The wearer's thigh moves a strut beside it through a padded wrap. This part ties the wrap to the strut. The leg must lead the strut firmly forward and back, yet the wrap should give sideways as the muscle swells. Datum: the top of the strut's tube, measuring downward.

- Fixing: a saddle 24 mm wide on the tube's inner side, with M5 bolts at 10 and 24 mm.
- Wrap: cloth bonded to the part's flat face, from 32 to 200 mm.
- Load: about 50 N forward or back at the middle of the wrap, reversed at each step.
- It lies against clothing, in sweat, so no sharp corners.
- Quantity: 20 a year.

A thin flat strip set on edge to the walking motion does both jobs. At its 24 mm neck, 1.21 mm of stainless 301 spring steel is (24 / 1.21)² = 390 times stiffer fore and aft than sideways. The outline is laser-cut and stays flat.

The neck matches the saddle and has two 5.5 mm holes. Below 32 mm it widens over 30 mm to 56 mm, which gives the adhesive a broad face. It ends at 190 mm, 10 mm short of the wrap's edge, so cloth meets the leg first. Corners are rounded to 8 mm.

The lower bolt hole sees 50 N x 92 mm = 4.6 N m, or 40 MPa, which is little for spring steel under repeated load.

The part in FreeCAD (millimetres):

```python
"""Cuff blade. Stiff fore and aft, springy sideways; x runs down from the hip"""

import FreeCAD as App
import Part
from FreeCAD import Vector

CLEAR = {2.5: 2.9, 3: 3.4, 4: 4.5, 5: 5.5}
THIGH_TOP = 86  # where the thigh's tube begins
PLUG_BOLTS = (10, 24)
WRAP_FROM = 118
BLADE_T = 1.21
BLADE_W = 56
BLADE_TO = 276

points = [(THIGH_TOP, -12), (WRAP_FROM, -12), (WRAP_FROM + 30, -BLADE_W / 2), (BLADE_TO, -BLADE_W / 2),
          (BLADE_TO, BLADE_W / 2), (WRAP_FROM + 30, BLADE_W / 2), (WRAP_FROM, 12), (THIGH_TOP, 12)]
outline = Part.makePolygon([Vector(x, y, 0) for x, y in points + points[:1]])
blade = Part.Face(outline).extrude(Vector(0, 0, BLADE_T))
blade = blade.makeFillet(8, [e for e in blade.Edges if e.BoundBox.ZLength > BLADE_T / 2])
for x in PLUG_BOLTS:
    blade = blade.cut(Part.makeCylinder(CLEAR[5] / 2, BLADE_T + 2, Vector(THIGH_TOP + x, 0, -1)))

result = blade
Part.show(result)
```
